- One of three cross bars that form the floor of a bicycle's small front carrier.
- Datum: the carrier's middle plane.
- Carrier loop: two parallel steel rods, 6 mm across, centred 50 mm to each side. The bars are joined to their undersides.
- The ends must not stick out past the loop, where they could catch clothes.
- The foremost bar also has a flat steel lamp bracket joined to its front, at the middle. A hoop from the fork ends is joined under this bracket, 57 mm ahead of the bar, and holds up the carrier's front. A bolt at the fork crown holds the rear.
- Load: 50 N of luggage may rest on one bar, and potholes treble it.
- Rain and road salt.
- 60,000 a year.

Luggage resting on one bar is the case to size for. Taken as simply supported over 100 mm, 150 N gives 3.75 N m in the middle. A 6 mm rod has a modulus of 21.2 mm³ and sees 177 MPa, under the 235 MPa yield of mild steel. A 5 mm rod would reach about 305 MPa and stay bent.

The foremost bar works harder, because the hoop pushes up on it through the lamp bracket. With the 150 N at the bar's ends, and the carrier's mounts taken as hinges, the hoop pushes with about 120 N. It leans forward, so its push passes 66 mm ahead of the bar. That gives 3.0 N m of bending in the middle and 4.0 N m of twist in each half, about 215 MPa combined. The 6 mm rod still holds, with little to spare.

I saw the rod to 104 mm. Each end then passes 2 mm beyond the loop rod's centre, so the two cross fully for a resistance weld, yet it stops 1 mm inside the loop's outer edge. The bar stays straight and has no holes, so all three positions use the same piece. Tumbling rounds the cut edges, and the powder coat is applied to the welded carrier.

The part in FreeCAD (millimetres):

```python
"""Carrier bar."""

import FreeCAD as App
import Part
from FreeCAD import Vector

ROD_D = 6
CARRIER_HALF = 50
CARRIER_BAR_HALF = CARRIER_HALF + 2

result = Part.makeCylinder(
    ROD_D / 2,
    2 * CARRIER_BAR_HALF,
    Vector(0, -CARRIER_BAR_HALF, 0),
    Vector(0, 1, 0),
)
Part.show(result)
```
